This shaft carries the rotor of a built-in servo motor and the belt pulley of a robot's cross axis. Torque is 1.25 N m, 3.5 N m at peak, reversing, at up to 600 rpm.

Positions from the motor's mounting face, positive into the motor:
- pulley, bore 12: -33 to -6, with a 4 x 4 x 16 key ending at -7.5; the belt pulls 560 N at -23
- spacer ring, bore 12.1: -6 to 2
- front bearing 12 x 28 x 8: 2 to 10, which locates the shaft
- rotor ring, bore 40, bonded: 14 to 36
- rear bearing 12 x 21 x 5: 66 to 71
- encoder magnet, 6 x 3, at the rear end, half sunk

A guard in front has an 11 mm window, its face at -42.5. The fitter wants to see the shaft turn there. Build 100 a year.

Belt pull governs, not torque. From the pulley's middle to the front bearing's middle is 29 mm, so 560 N gives 16 N m, and a 12 mm shaft sees 96 MPa, reversing each turn. That calls for a heat-treatable steel, and I take 42CrMo4.

The shaft is turned in one piece with its rotor hub, so no joint can run out. The hub is 39.97 mm, which leaves a thin bond gap in the 40 mm ring, and a 43 mm collar stops the ring at 14 mm.

The bearing seats are 12.01 mm for a light press. Under the pulley the shaft is 11.97 mm, so the pulley slides on easily, as does the front bearing up to its seat. A 16 mm shoulder locates the front bearing. Behind the hub the shaft is 14 mm, which gives the rear bearing a shoulder.

The keyway is milled 2.5 mm deep. A recess of 6.1 x 1.5 mm centres the magnet. In front, a 10 mm tip ends level with the guard, with 0.5 mm of air round it. A plain round tip would look the same at every angle, so its end face has a dimple 2 mm wide and 1 mm deep, 3 mm off centre. It is filled with white paint, and the fitter sees it go round.

The model, in build123d:

```python
"""X motor shaft."""

from build123d import *

Y = Vector(0, 1, 0)
Z = Vector(0, 0, 1)
CUT = Mode.SUBTRACT
UP = (Align.CENTER, Align.CENTER, Align.MIN)
PRESS = 0.02
BOND = 0.03
BELT_W = {"X": 16, "Y": 25, "Z": 16}
PULLEY_FACE, IDLER_W, FORK_GAP, AXLE_L, CLAMP_W, CLAMP_ROWS = [{a: w + more for a, w in BELT_W.items()} for more in (2, 4, 7.2, 17.5, 12, 6)]
PULLEY_END, FORK_FACE, TAKE_UP_Z = [{a: w / 2 + more for a, w in BELT_W.items()} for more in (9, 9, 6.25)]  # from the belt's middle
BEARINGS = {6001: (12, 17.1, 28, 8), 6801: (12, 14.9, 21, 5), 608: (8, 12.5, 22, 7)}  # bore, inner ring, outside, width
PULLEY_KEY, KEY_L, KEYWAY, KEY_END = 4, {"X": 16, "Y": 25, "Z": 16}, (2.5, 1.8), 1.5  # DIN 6885 A: depth in shaft and hub; from the hub's end
OUTBOARD_Z = -PULLEY_FACE["Y"] / 2 - 2 - BEARINGS[6001][3]
HOUSING_L = {"X": 72, "Y": 82, "Z": 72}
STATOR_Z = 16
STACK = {"X": 18, "Y": 40, "Z": 18}
ROTOR_BORE = 40
FRONT_WALL = 10
SPIGOT = 6
SHAFT_D = 12
SHAFT_TIP = 10
JOURNAL, NOSE_D = BEARINGS[6001][0] + PRESS / 2, SHAFT_D - BOND  # m5; under the pulley
BRAKE = (66, 19)
BRAKE_SEAT = (14, 6.2)
BEAM_T = 6
SPINE_T = 4
Z_BELT_X = 5
MOTOR_PLATE_X = (22, 28)
NOSE = {"X": FORK_FACE["X"] + BEAM_T, "Y": FORK_FACE["Y"] + SPINE_T, "Z": MOTOR_PLATE_X[1] - Z_BELT_X}


def outline(*corners):
    """A polygon; a third number rounds that corner."""
    with BuildSketch(mode=Mode.PRIVATE) as sketch:
        Polygon(*[c[:2] for c in corners], align=None)
        for c in corners:
            if len(c) == 3:
                fillet(sketch.vertices().sort_by_distance((*c[:2], 0))[0], c[2])
    return sketch.sketch


def prism(plane, sketch, amount, mode=Mode.ADD):
    extrude(plane * sketch, amount, dir=plane.z_dir, mode=mode)


def block(xs, ys, zs, mode=Mode.ADD):
    with Locations((min(xs), min(ys), min(zs))):
        Box(*[max(v) - min(v) for v in (xs, ys, zs)], align=Align.MIN, mode=mode)


def disc(d, z0, z1, mode=Mode.ADD):
    with Locations((0, 0, z0)):
        Cylinder(d / 2, z1 - z0, align=UP, mode=mode)


def turned(*profile, mode=Mode.ADD):
    """Revolves corners (diameter, z) about z."""
    revolve(Plane.XZ * outline(*[(d / 2, *rest) for d, *rest in profile]), Axis.Z, mode=mode)


def shaft_profile(a):
    """Corners (diameter, z) from the nose to the tail."""
    hub, tail, d, j, c = STATOR_Z + STACK[a] + 2, HOUSING_L[a] - SPIGOT, NOSE_D, JOURNAL, 0.5
    nose = (OUTBOARD_Z if a == "Y" else -PULLEY_FACE[a] / 2 - 1) - NOSE[a] - c
    tip = [(SHAFT_TIP - 2 * c, nose - 9), (SHAFT_TIP, nose - 9 + c), (SHAFT_TIP, nose)] * (a == "X")  # it shows in the guard's window
    return [*tip, (d - 2 * c, nose), (d, nose + c), (d, 0), (j, 1), (j, FRONT_WALL), (16, FRONT_WALL), (16, STATOR_Z - 3.5), (43, STATOR_Z - 3.5), (43, STATOR_Z - 2),
            (ROTOR_BORE - 0.03, STATOR_Z - 2), (ROTOR_BORE - 0.03, hub - c), (ROTOR_BORE - 0.03 - 2 * c, hub), (BRAKE_SEAT[0] - 0.02, hub), (BRAKE_SEAT[0] - 0.02, tail), (j, tail), (j, tail + 5 - c), (j - 2 * c, tail + 5)]


KEY_FLOOR = SHAFT_D / 2 - KEYWAY[0]
KEY_AT = {a: Location(Plane((0, KEY_FLOOR, PULLEY_END[a] - KEY_END - KEY_L[a] / 2 - NOSE[a]), x_dir=Z, z_dir=Y)) for a in "XYZ"}


def key_shape(a):
    with BuildSketch(mode=Mode.PRIVATE) as key:
        SlotOverall(KEY_L[a], PULLEY_KEY)
    return key.sketch


a = "X"

profile = shaft_profile(a)
nose, end = profile[0][1], profile[-1][1]
with BuildPart() as shaft:
    turned((0, nose), *profile, (0, end))
    disc(6.1, end - 1.5, end, CUT)  # for the encoder's magnet
    prism(Plane(KEY_AT[a]), key_shape(a), PULLEY_KEY, CUT)
    if a == "X":
        with Locations((0, 3, nose)):  # a dimple, filled with white paint, shows the shaft turn
            Cylinder(1, 1, align=UP, mode=CUT)
    if a == "Z":
        block((-7, 7), (BRAKE_SEAT[1], 7), (end - 5 - BRAKE[1], end - 5), CUT)  # flat that drives the brake's disc

result = shaft.part
```
